A 5.7 inch touch screen and its small computer need a mount behind the upright plate of a bench instrument. Users will lean on the screen, so take 50 N square to the glass at its centre.

Measure y back from the plate's rear face, z up from its two 4.5 mm screw holes, and x from the midpoint between them. The holes are at x ±36. The plate ends 9 mm above them.

The screen's back, 127 x 98.5, lies 25° from level and rises to the rear, with its centre at y 28.3, z 42.5. It has M3 threads at x ±44, 18 down and 20 up the slope from the centre. Two 74 mm spacers, 10 mm in diameter and tapped M4 at both ends, are available to run back from the screw holes.

The computer is 90 x 44 with holes at 82 x 36. It must face the rear for its plugs and needs 6 mm behind it. A flat cable joins it to the screen. The rear panel is at y 117. Build rate: 500 a year.

A bracket from the plate alone would nod under a thumb, so I close the mount into a frame. One strip of 1.5 mm 5052 aluminium, 104 mm wide, makes a front leg on the plate, a top at 25° and a rear leg. Its legs are 74 mm apart inside, so the two spacers fit between them and complete the loop.

The 50 N push has a moment of about 2,180 N mm about the screw line. If the front leg took it all, the stress between its screw holes would be 2,180 / 35.6 = 61 MPa, well under the sheet's yield.

The screen screws to the top from below through 3.4 mm holes. The rear leg has four 4.2 mm holes for clinched standoffs, so the computer faces the open rear. A 40 x 12 mm opening in the top and a 40 x 8 mm one in the rear leg pass the flat cable.

Laser cutting and two bends suit 500 a year.

The part in FreeCAD (millimetres):

```python
"""Display cradle. The brief's zero point lies at x 348, y 160, z 113 here."""

import math
import FreeCAD as App
import Part
from FreeCAD import Vector

UP = Vector(0, 0, 1)
REAR = Vector(0, 1, 0)
RIGHT = Vector(1, 0, 0)
OVER = App.Placement(Vector(), App.Rotation(RIGHT, 180))
CLEARANCE = {2.5: 2.9, 3: 3.4, 4: 4.5}


def pos(x, y, z):
    return App.Placement(Vector(x, y, z), App.Rotation())


def grid(u, v, across, along):
    return [(u + i * across / 2, v + j * along / 2) for i in (-1, 1) for j in (-1, 1)]


def lean(run, angle):
    return run * math.tan(math.radians(angle))


SCREEN_SLOPE = 25
SCREEN = App.Placement(Vector(348, 181.5, 170), App.Rotation(RIGHT, SCREEN_SLOPE))
SHEET = 1.5
PLATE = 8
BULKHEAD_Y = 152
BULKHEAD_REAR = BULKHEAD_Y + PLATE
TIE_LENGTH = 74
CRADLE_RODS = [(SCREEN.Base.x + s * 36, 113) for s in (-1, 1)]
BOARD_THICK = 1.6
STANDOFF = 8
DISPLAY_DEPTH, DISPLAY_SIZE = 8.5, (127, 98.5, 7.5)
DISPLAY = SCREEN * pos(0, 0, -DISPLAY_DEPTH - DISPLAY_SIZE[2])
DISPLAY_HOLES = grid(0, 1, 88, 38)
DISPLAY_SEATS = [DISPLAY * pos(x, y, -SHEET) * OVER for x, y in DISPLAY_HOLES]
CRADLE_WIDTH, CRADLE_REAR, CRADLE_BOTTOM = 104, BULKHEAD_REAR + TIE_LENGTH + 2 * SHEET, 106
CRADLE_SEATS = [App.Placement(Vector(x, CRADLE_REAR, z), App.Rotation(RIGHT, -90)) for x, z in CRADLE_RODS]
COMPUTER_HOLES = grid(0, 0, 82, 36)
COMPUTER = App.Placement(Vector(SCREEN.Base.x, CRADLE_REAR - SHEET + STANDOFF, 148), App.Rotation(RIGHT, -90))
COMPUTER_SEATS = [COMPUTER * pos(x, y, BOARD_THICK) for x, y in COMPUTER_HOLES]


def sketch(axis, level, points):
    """An outline square to an axis, in the two other axes; a third number rounds that corner."""
    k = "xyz".index(axis)
    corners = [Vector(*p[:2][:k], level, *p[:2][k:]) for p in points]
    bends = []
    for i, corner in enumerate(corners):
        radius = points[i][2]
        if radius > 0:
            before = (corners[i - 1] - corner).normalize()
            after = (corners[(i + 1) % len(corners)] - corner).normalize()
            half = before.getAngle(after) / 2
            reach = radius / math.tan(half)
            middle = corner + (before + after).normalize() * (radius / math.sin(half) - radius)
            bends.append((corner + before * reach, middle, corner + after * reach))
        else:
            bends.append((corner,))
    edges = []
    for previous, bend in zip(bends[-1:] + bends, bends):
        edges.append(Part.LineSegment(previous[-1], bend[0]).toShape())
        if len(bend) == 3:
            edges.append(Part.Arc(*bend).toShape())
    return Part.Face(Part.Wire(edges))


def rect(u0, u1, v0, v1, radius=0):
    return [(u0, v0, radius), (u1, v0, radius), (u1, v1, radius), (u0, v1, radius)]


def prism(axis, start, end, points):
    """Extrudes an outline from start to end."""
    return sketch(axis, start, points).extrude({"x": RIGHT, "y": REAR, "z": UP}[axis] * (end - start))


def bore(places, d, depth):
    """Round cutters that begin at each place and go down by depth."""
    cutter = Part.makeCylinder(d / 2, depth, Vector(0, 0, -depth))
    return [cutter.transformed(place.toMatrix()) for place in places]


def folded(points, thickness):
    """The section of a bent sheet: points follow one face, the other lies to their left; the inner radius is one thickness."""
    corners = [Vector(*p, 0) for p in points]
    sides = [UP.cross(b - a).normalize() for a, b in zip(corners, corners[1:])]
    near, far = [], []
    for corner, before, after in zip(corners, [sides[0], *sides], [*sides, sides[-1]]):
        turn = round(before.cross(after).z, 6)
        other = corner + (before + after) * (thickness / (1 + before.dot(after)))
        near.append((corner.x, corner.y, thickness * (2 if turn > 0 else 1) if turn else 0))
        far.append((other.x, other.y, thickness * (1 if turn > 0 else 2) if turn else 0))
    return near + far[::-1]


def slope_z(y, depth=0):
    """Height of the housing's sloping face, 8.5 over the screen's glass, or of a face that lies depth under it."""
    return SCREEN.Base.z + lean(y - SCREEN.Base.y, SCREEN_SLOPE) - depth / math.cos(math.radians(SCREEN_SLOPE))


under, middle = DISPLAY_DEPTH + DISPLAY_SIZE[2], SCREEN.Base.x
section = folded([(CRADLE_REAR, CRADLE_BOTTOM), (CRADLE_REAR, slope_z(CRADLE_REAR, under)), (BULKHEAD_REAR, slope_z(BULKHEAD_REAR, under)), (BULKHEAD_REAR, CRADLE_BOTTOM)], SHEET)
cradle = prism("x", middle - CRADLE_WIDTH / 2, middle + CRADLE_WIDTH / 2, section)
cuts = bore(CRADLE_SEATS, CLEARANCE[4], CRADLE_REAR - BULKHEAD_REAR)
cuts += bore(DISPLAY_SEATS, CLEARANCE[3], SHEET)
cuts += bore(COMPUTER_SEATS, 4.2, STANDOFF + BOARD_THICK)
# ways for the screen's flat cable
cuts.append(prism("z", -SHEET, 0, rect(-20, 20, -6, 6, 3)).transformed(DISPLAY.toMatrix()))
cuts.append(prism("y", CRADLE_REAR - SHEET, CRADLE_REAR, rect(middle - 20, middle + 20, 115, 123, 3)))

result = cradle.cut(cuts)
Part.show(result)
```
